A steel guard covers each of three cylinder rods and travels with it, by up to 360 mm. Its far end has to be held to the cylinder's barrel yet slide freely. Design the piece that does this; two work side by side on each barrel, 900 a year in all.

From the barrel's flat pad outward come a plastic slide 3 mm thick, with a 10.2 mm hole, and then the guard's web, 3 mm thick, with a slot 11 mm wide. An M6 × 20 button-head screw, head 10.5 mm across, goes through your part into the pad and is tightened hard. The guard must not be clamped by it, nor lift off when rubble knocks it. Nobody will grease this place, and concrete dust settles on it.

The screw must be tight and the guard loose, so the part is a headed spacer that takes the clamping itself. Its neck is 6.5 mm long and stands on the pad. Slide and web together are 6 mm, which leaves the guard 0.5 mm of play under the head with the screw tight.

The neck is 10 mm across: it fits the slide's hole, and so holds the slide in place, and has 0.5 mm on each side in the slot. With a 6.6 mm bore the wall is 1.7 mm. The head is 22 mm across and 3 mm thick, so it laps the slot by 5.5 mm on each side and can't be pulled through. Its outer edge is chamfered by 1 mm.

Steel on steel would gall here without grease. Brass slides dry on the guard and turns quickly from bar, which counts at 900 a year. It needs no coating. But it is softer than the screw: the neck's section is 44 mm², and such brass may yield from about 170 MPa, so at 7.5 kN. The 10 Nm usual for an M6 screw would give about 8.3 kN. Draw it to 6 Nm, which gives 5 kN and 113 MPa, and secure it with thread locker.

The part in FreeCAD (millimetres):

```python
"""Slide bush."""

import FreeCAD as App
import Part
from FreeCAD import Vector

LEAD_IN = 1
CLEARANCE = {3: 3.4, 4: 4.5, 5: 5.5, 6: 6.6, 8: 9, 10: 11, 12: 13.5, 16: 17.5}
GUARD_SCREW = 6
SLIDE_BUSH = (10, 6.5, 22, 3)


def turned(profile):
    """A round piece about z from its half section (diameter, z)."""
    points = [Vector(diameter / 2, 0, z) for diameter, z in profile]
    face = Part.Face(Part.makePolygon(points + points[:1]))
    return face.revolve(Vector(0, 0, 0), Vector(0, 0, 1), 360)


(neck, high, head, thick), bore = SLIDE_BUSH, CLEARANCE[GUARD_SCREW]

result = turned([(bore, 0), (neck, 0), (neck, high), (head, high), (head, high + thick - LEAD_IN), (head - 2 * LEAD_IN, high + thick), (bore, high + thick)])
Part.show(result)
```
